Small rigid links in a swimming robot need a flexible joint that swings 78° from its relaxed position and back, in water of up to 75 °C. It connects two parts that each offer a 2.25 mm bore, at least 6 mm deep, with a mouth 1.3 mm wide; the bores' centres are 4.88 mm apart and the mouths 2.7 mm. The same joint carries the oars, where it passes on up to 3.3 N. A year takes 80 for the truss and 40 more for the oars, and the shop's finest cutter for mould cavities is 0.794 mm.

A pin joint this small would be loose and fiddly, so I let rubber bend: a flat neck between two beads, compression moulded in EPDM. One mould serves both the truss and the oars.

The neck is 0.8 mm thick, just wide enough for the finest cutter to make its cavity. Bent by 78° over the 2.7 mm between the mouths, its surface strains by 0.4 × 1.37 / 2.7 = 20 %, which the rubber bears. At 6 mm wide it has 4.8 mm² of section, so 3.3 N is 0.7 MPa on average. The beads are 1.9 mm: they slide into the bores with 0.175 mm a side for epoxy and can't pull through the 1.3 mm mouths, even if the bond fails. A 0.4 mm fillet blends neck and bead.

The part in CadQuery (millimetres):

```python
"""Truss hinge. Two beads on a neck that bends about Z. Its 2.7 mm between the lips take a swing of 78 degrees at a strain under 25%."""

import math
import cadquery as cq

SCATTER = 0.25  # of a sintered size, either way
NECK, BEAD, HINGE_WIDTH, HINGE_FREE, NECK_FILLET = 0.8, 1.9, 6, 2.7, 0.4  # a neck bends over HINGE_FREE, from lips to lips
KEYHOLE = 2.2
LIP = 0.45
LIP_GAP = NECK + 2 * SCATTER  # as sintered it passes the thickest neck, and stops the smallest bead
BORE = KEYHOLE / 2
LIP_SPREAD = math.degrees(math.asin((LIP_GAP / 2 + LIP) / (BORE + LIP)))
BEAD_AT = HINGE_FREE / 2 + (BORE + LIP) * math.cos(math.radians(LIP_SPREAD))  # from the middle of its hinge

result = (
    cq.Workplane("XY")
    .rect(NECK, 2 * BEAD_AT)
    .extrude(HINGE_WIDTH / 2, both=True)
    .pushPoints([(0, BEAD_AT), (0, -BEAD_AT)])
    .circle(BEAD / 2)
    .extrude(HINGE_WIDTH / 2, both=True)
    .edges("|Z")
    .filter(lambda e: abs(e.Center().x) < NECK)
    .fillet(NECK_FILLET)
)
```
